On a two-finger gripper, each fingertip is bolted to a small piece that hangs between two links. Please design that piece; 120 a year.

Put the datum on the first link's pin, with y toward the fingertip's end and x outward. The second link's pin is at x = 17.9, y = -6.5. Both pins are 5 mm, fixed in their links, and the piece swings on them. Each link is a fork with an 8.2 mm slot; the slot floors are 12 mm from the first pin and 11 mm from the second. The links' ends are rounded to 6 mm radius.

The fingertip's foot is 4 mm thick and seats at y = 7, with M3 x 10 screws at x = 5.5 and 12. The tip reaches y = 34.5 and may be pushed outward there with 310 N. Tips are changed now and then. Coolant is present.

The push makes a moment of 310 x 34.5 = 10.7 N m about the first pin. With the pins 19 mm apart, a pin carries at most 10,700 / 19 + 310 = 870 N. On a 5 x 8 mm bearing area that is 22 MPa, so the full 8 mm thickness that the slots allow is plenty, with 0.1 mm of play each side.

I mill it from 7075-T6. Outline and both reamed 5.03 mm holes are cut in one set-up, which keeps their spacing true. The ends have a 5.8 mm radius, just inside the links' own.

Above the pins the plate is filled up to a flat at y = 7 for the fingertip. The inner M3 screw takes about 700 N when the tip is levered outward, so the threads go 7 mm deep and the screw uses 6 of them. The inner thread still leaves 1.5 mm to the first pin's hole. Black anodising protects it from coolant.

The model, in CadQuery:

```python
"""Tip carrier."""

import math
import cadquery as cq

PITCH = {3: 0.5}
CRANK_AT, LINK_AT = (30.6, 59), (12.7, 65.5)
BAR_W = 12
TONGUE = 8
PIN_D = 5

CARRIER_PIVOT = (CRANK_AT[0] - LINK_AT[0], CRANK_AT[1] - LINK_AT[1])
CARRIER_TOP = 7
TIP_SCREWS = (5.5, 12)
RUN = PIN_D + 0.03


def bar(length, across, center, slope):
    return cq.Workplane("XY").center(*center).slot2D(length + across, across, slope)


def tapped(body, plane, places, thread, depth):
    return (
        body.copyWorkplane(plane)
        .pushPoints(places)
        .hole(thread, depth)
        .copyWorkplane(plane)
        .pushPoints(places)
        .hole(thread - PITCH[thread], depth + 2 * PITCH[thread])
    )


def make_tip_carrier():
    r, slope = BAR_W / 2 - 0.2, math.degrees(math.atan2(CARRIER_PIVOT[1], CARRIER_PIVOT[0]))
    middle = (CARRIER_PIVOT[0] / 2, CARRIER_PIVOT[1] / 2)
    carrier = bar(math.hypot(*CARRIER_PIVOT), 2 * r, middle, slope).extrude(TONGUE / 2, both=True)
    web = (
        cq.Workplane("XY")
        .moveTo(-r, 0)
        .lineTo(-r, CARRIER_TOP - 1.5)
        .tangentArcPoint((-r + 1.5, CARRIER_TOP), relative=False)
        .lineTo(TIP_SCREWS[1] + 4, CARRIER_TOP)
        .lineTo(CARRIER_PIVOT[0] + 5, CARRIER_PIVOT[1] + 2.9)
        .lineTo(*CARRIER_PIVOT)
        .lineTo(0, -1)
        .close()
        .extrude(TONGUE / 2, both=True)
    )
    carrier = (
        carrier.union(web)
        .copyWorkplane(cq.Workplane("XY", origin=(0, 0, TONGUE / 2)))
        .pushPoints([(0, 0), CARRIER_PIVOT])
        .hole(RUN)
    )
    top = cq.Workplane("ZX", origin=(0, CARRIER_TOP, 0))
    return tapped(carrier, top, [(0, x) for x in TIP_SCREWS], 3, 7)


result = make_tip_carrier()
```
